In a fan's rotary speed switch, a springy bronze wiper slides from one fixed contact to the next and carries 0.7 A at 120 V. Design that contact. It sits in a 3.45 mm square hole through a 4 mm insulating plate, and its neighbours are 10 mm away, centre to centre. The wiper's tip is 3 mm wide, runs 1 mm above the plate and should be lifted enough to press with about 5 N. Underneath, a solder tag, lock washer and M3 nut stack up to 3.5 mm. Each switch has four, so 120,000 are needed a year.

At 120,000 a year a headed and rolled part wastes almost no metal, so I cold head it from brass C260, which conducts well and forms easily.

The head is a dome 6 mm across and 1.6 mm high. The wiper rides up its slope and is lifted 0.6 mm, which loads it, and no edge catches the tip. Between neighbouring heads 4 mm stays open, more than the 3 mm tip, so the wiper leaves one contact before it meets the next.

Under the head is a neck 3.2 mm square and 2 mm long. It sits in the plate's square hole and holds the stud while the nut is tightened from below. The M3 shank is 9 mm long: 4 for the plate, 3.5 for the tag, washer and nut, and 1.5 to spare.

CAD program (FreeCAD, mm):

```python
"""Contact stud."""

import math

import FreeCAD as App
import Part
from FreeCAD import Vector

STUD_HEAD, STUD_DOME, STUD_NECK, STUD_L = 6, 1.6, (3.2, 2), 9  # the square neck holds the stud against its nut


def dome(d, height):
    r = (d**2 / 4 + height**2) / (2 * height)
    base_angle = math.degrees(math.asin((r - height) / r))
    return Part.makeSphere(r, Vector(0, 0, height - r), Vector(0, 0, 1), base_angle, 90, 360)


neck = Part.makeBox(
    STUD_NECK[0], STUD_NECK[0], STUD_NECK[1],
    Vector(-STUD_NECK[0] / 2, -STUD_NECK[0] / 2, -STUD_NECK[1]),
)
shank = Part.makeCylinder(1.5, STUD_L, Vector(0, 0, -STUD_L))

result = dome(STUD_HEAD, STUD_DOME).fuse(neck).fuse(shank).removeSplitter()
Part.show(result)
```
